Between the first and last gears of a small robot's drive we need an idler that reduces 3:1 on its input and drives another 3:1 stage. Both neighbours lie on one axle, 10 mm from the idler's fixed 2 mm steel pin.

Positions count outward from the gearbox's inner face. The input pinion has 10 teeth, shift +0.4, tip 6.3 mm, from 3.5 to 5.85. The output wheel has 30 teeth, shift −0.3, tip 15.7 mm, from 6.4 to 8.3. Both are PA6, module 0.5, 20°. The case's boss ends at 4.15 and the lid's begins at 8.7. The chamber's radius round the pin is 8.25 mm.

At stall the output teeth carry 6.3 N. In use the idler turns at about 380 rpm, greased. Annual need: 6,000.

One moulding carries both sets of teeth, so nothing has to be joined to pass the torque. It is acetal, which slides well on the steel pin and differs from the PA6 of both neighbours.

The large wheel has 30 teeth and is 1.6 mm wide, from 4.25 to 5.85. The pinion has 10 teeth and continues to 8.5, past the whole width of the output wheel. Ten plain teeth would be undercut at their roots. A shift of +0.4 nearly removes that, since (17 − 10) / 17 = 0.41 would do so fully. The large wheel takes −0.3 to match.

The pinion's root is 4.15 mm across and the bore 2.1 mm, which leaves 1 mm of wall and 0.1 mm of running play. Total length is 4.25 mm, with 0.3 mm of end play between the bosses.

The gate's stub hides in a dimple on the back of the large wheel.

The model, in build123d:

```python
"""Idler gear. z = 0 is the back of the large wheel, 4.25 mm out from the gearbox's inner face; z points outward."""

import math
from functools import cache
from build123d import *

MODULE, SMALL, LARGE, BACKLASH = 0.5, 10, 30, 0.08
SHIFT, TIP_D = {SMALL: 0.4, LARGE: -0.3}, {SMALL: 6.3, LARGE: 15.7}  # long teeth: they stay in mesh when the bores' play is taken up
IDLER_FACE = 1.6
OUTPUT_FACE = 1.9
IDLER_W = 4.25
OUTPUT_W = 6.4
GATE_R, GATE_D, DIMPLE = 4.5, 0.9, 0.4  # each gear is gated in a dimple, clear of what runs on it
RUN = 0.1
SHAFT_D = 2
UP = (Align.CENTER, Align.CENTER, Align.MIN)


def pin(at, d, root, tip, draft=0, mode=Mode.ADD):
    """A round boss or core pin along z, d across at its tip."""
    wide = d + 2 * abs(tip - root) * math.tan(math.radians(draft))
    with Locations(Location((*at, root), (0 if tip > root else 180, 0, 0))):
        if draft:
            Cone(wide / 2, d / 2, abs(tip - root), align=UP, mode=mode)
        else:
            Cylinder(d / 2, abs(tip - root), align=UP, mode=mode)


@cache
def teeth(count, tip):
    """Involute teeth of 20 degrees out to the radius tip, one on +x. Pinions are shifted out, wheels in."""
    shift, pitch, angle = SHIFT[count], MODULE * count / 2, math.radians(20)
    base, root = pitch * math.cos(angle), pitch + MODULE * (shift - 1.25)
    half = (MODULE * (math.pi / 2 + 2 * shift * math.tan(angle)) - BACKLASH) / (2 * pitch) + math.tan(angle) - angle
    start = max(base, root)
    radii = [start + (tip - start) * u for u in (0, 0.1, 0.35, 0.65, 1)]
    flank = [(r, half - math.tan(math.acos(base / r)) + math.acos(base / r)) for r in radii]
    edges = []
    for k in range(count):
        def at(r, turn, tooth=k):
            return Vector(r, 0).rotate(Axis.Z, 360 * tooth / count + math.degrees(turn))
        foot = flank[0][1]
        for way in (-1, 1):
            edges.append(Edge.make_spline([at(r, way * turn) for r, turn in flank]))
            edges.append(Edge.make_line(at(root, way * foot), at(start, way * foot)))
        edges.append(Edge.make_three_point_arc(at(tip, -flank[-1][1]), at(tip, 0), at(tip, flank[-1][1])))
        edges.append(Edge.make_three_point_arc(at(root, foot), at(root, math.pi / count), at(root, -foot, k + 1)))
    return Face(Wire(edges))


def toothed(count, start, end):
    add(Solid.extrude(teeth(count, TIP_D[count] / 2), (0, 0, end - start)).moved(Location((0, 0, start))))


def bore(d, start, end):
    """A bore along z with a lead-in at its start."""
    pin((0, 0), d, start, end, mode=Mode.SUBTRACT)
    pin((0, 0), d, start, start + math.copysign(0.3, end - start), 35, Mode.SUBTRACT)


def large_wheel(face):
    """What is left of its gate stays below the back face."""
    toothed(LARGE, 0, face)
    pin((GATE_R, 0), 2, 0, DIMPLE, 30, Mode.SUBTRACT)
    pin((GATE_R, 0), GATE_D, DIMPLE, 0.1)


end = OUTPUT_W + OUTPUT_FACE + 0.2 - IDLER_W
with BuildPart() as gear:
    large_wheel(IDLER_FACE)
    toothed(SMALL, IDLER_FACE, end)
    bore(SHAFT_D + RUN, end, 0)

result = gear.part
```
